The cast base of a robot has an opening in its side through which a stop pin is inspected and, rarely, replaced. It needs a lid.

The opening is 52 mm wide and 60 mm high, with 8 mm corners, in a flat milled pad about 78 mm wide. Four M4 threads, 11 mm deep, surround it, 64 mm apart across and 48 mm apart in height, centred on the opening. The machined pad runs at least 35 mm above and below the centre. Moisture and drips gather on the floor behind the opening's lower edge and must find their way out. The site is an indoor factory with dust but no spray, and the lid carries no working load. We build 500 robots a year, and a dealer's fitter should need one key to open it.

Nothing here needs forming, so the lid is a flat plate, laser-cut from 4 mm mild steel, tumbled to take off the cut edge, and painted.

At 76 × 70 mm it overlaps the opening by 12 mm at each side, where the screws are, and by 5 mm above and below. The four 4.5 mm holes clear M4 screws and leave 3.75 mm of metal both to the plate's side edge and to the line of the opening.

A 6 mm weep hole sits 28 mm below the centre. Its lower edge comes 1 mm below the opening's sill, so water drains instead of standing behind the plate. With a drain hole in it the lid can't be tight anyway, so it has no gasket. The corners are rounded to 5 mm.

The part in CadQuery (millimetres):

```python
"""Hatch cover."""

import cadquery as cq

CLEAR = {3: 3.4, 4: 4.5, 5: 5.5, 6: 6.6, 8: 9, 10: 11, 16: 18}
HATCH = (52, 60)
HATCH_PLATE = (76, 70)
HATCH_SCREWS = (64, 48)
PLATE_T = 4

# Drawn about the opening's centre, with +Y pointing down on the robot.
cover = cq.Workplane("XY").rect(*HATCH_PLATE).extrude(PLATE_T).edges("|Z").fillet(5)

# For M4 screws.
screw_holes = (
    cq.Workplane("XY")
    .rect(*HATCH_SCREWS, forConstruction=True)
    .vertices()
    .circle(CLEAR[4] / 2)
    .extrude(PLATE_T)
)

# The weep hole at the sill drains the floor behind it.
weep_hole = cq.Workplane("XY").center(0, HATCH[1] / 2 - 2).circle(6 / 2).extrude(PLATE_T)

result = cover.cut(screw_holes).cut(weep_hole)
```
